- A laptop rides on top of a soccer robot. This part stops it sliding off one side.
- In a collision the laptop pushes outward with 600 N.
- Datum: the deck's top, below the laptop's side face.
- The laptop stands on feet, its underside 3 mm above the deck. Its side is upright and 268 mm long.
- Sockets in that side begin 7.5 mm above the deck and must stay free. The lowest is for VGA, its middle 11.5 mm above the deck and 22.5 mm to one side of the stop's middle.
- The deck is a 3 mm plate, open to tools from below. It ends 3 mm outside the laptop's face.
- The laptop is put in and taken out from the opposite side.
- Five a year; it will be seen and touched.

Only 3 mm of deck is free outside the laptop, so the fixing has to go underneath it. I make an angle from 1.5 mm mild steel, laser-cut and bent once: the foot lies in the 3 mm gap under the laptop, and a low lip stands outside.

The lip is 7 mm high, half a millimetre below the sockets, and holds the lowest 4 mm of the case. With 0.5 mm of play to the laptop it ends 1 mm inside the deck's edge. The inner bend radius of 1.5 mm ends level with the laptop's underside, so the case meets the flat of the lip.

At 7 mm the lip clears the VGA socket but not its plug. The plug's flange is 12.5 mm high and reaches down to 5.25 mm above the deck, so it would strike such a lip by 1.75 mm. From y = -45 to y = -2 the lip is therefore only 4 mm high, which leaves 1.25 mm under the flange. It is milled down there after bending, because so short a leg is hard to bend.

A width of 90 mm spreads the push. At worst it acts on the top edge of the 47 mm that keep their full height: 600 x 6.25 mm on a 47 x 1.5 section gives 213 MPa, against 235 at yield.

Three M3 threads in the 20 mm foot take screws from below, so no head touches the laptop.

The part in CadQuery (millimetres):

```python
"""Laptop stop. z = 0 is the deck's top; x = 0 is the lip's outer face, 2 mm outside the laptop's side."""

import math

import cadquery as cq

LIP_T = 1.5
LIP_R = 1.5
LIP_W = 90
LIP_H = 7
LIP_FOOT = 20
LIP_HOLES = [(-13, y) for y in (-35, 0, 35)]  # M3
LIP_LOW_H = 4  # under the VGA plug, whose flange reaches down to 5.25
LIP_LOW_END = -2  # the low part runs from the lip's end at y = -45 to here


def bent_foot(length, width, t, r):
    """Foot and bend of a sheet angle whose leg rises with its outer face on x = 0."""
    c = r + t
    s = math.sqrt(0.5)
    return (
        cq.Workplane("XZ")
        .moveTo(-length, 0)
        .lineTo(-c, 0)
        .threePointArc((-c + c * s, c - c * s), (0, c))
        .lineTo(-t, c)
        .threePointArc((-c + r * s, c - r * s), (-c, t))
        .lineTo(-length, t)
        .close()
        .extrude(width / 2, both=True)
        .edges("|Z")
        .edges("<X")
        .fillet(3)
    )


foot = LIP_FOOT
width = LIP_W
high = LIP_H
t = LIP_T
r = LIP_R
corner = 2
holes = LIP_HOLES
thread = 3

leg = (
    cq.Workplane("YZ")
    .moveTo(-width / 2, r + t)
    .lineTo(width / 2, r + t)
    .lineTo(width / 2, high)
    .lineTo(LIP_LOW_END, high)
    .lineTo(LIP_LOW_END, LIP_LOW_H)  # milled after bending
    .lineTo(-width / 2, LIP_LOW_H)
    .close()
    .extrude(-t)
    .edges("|X")
    .edges(">Z")
    .fillet(corner)
)

angle = (
    bent_foot(foot, width, t, r)
    .union(leg)
    .cut(cq.Workplane("XY").pushPoints(holes).circle(thread / 2).extrude(t))
)

result = angle
```
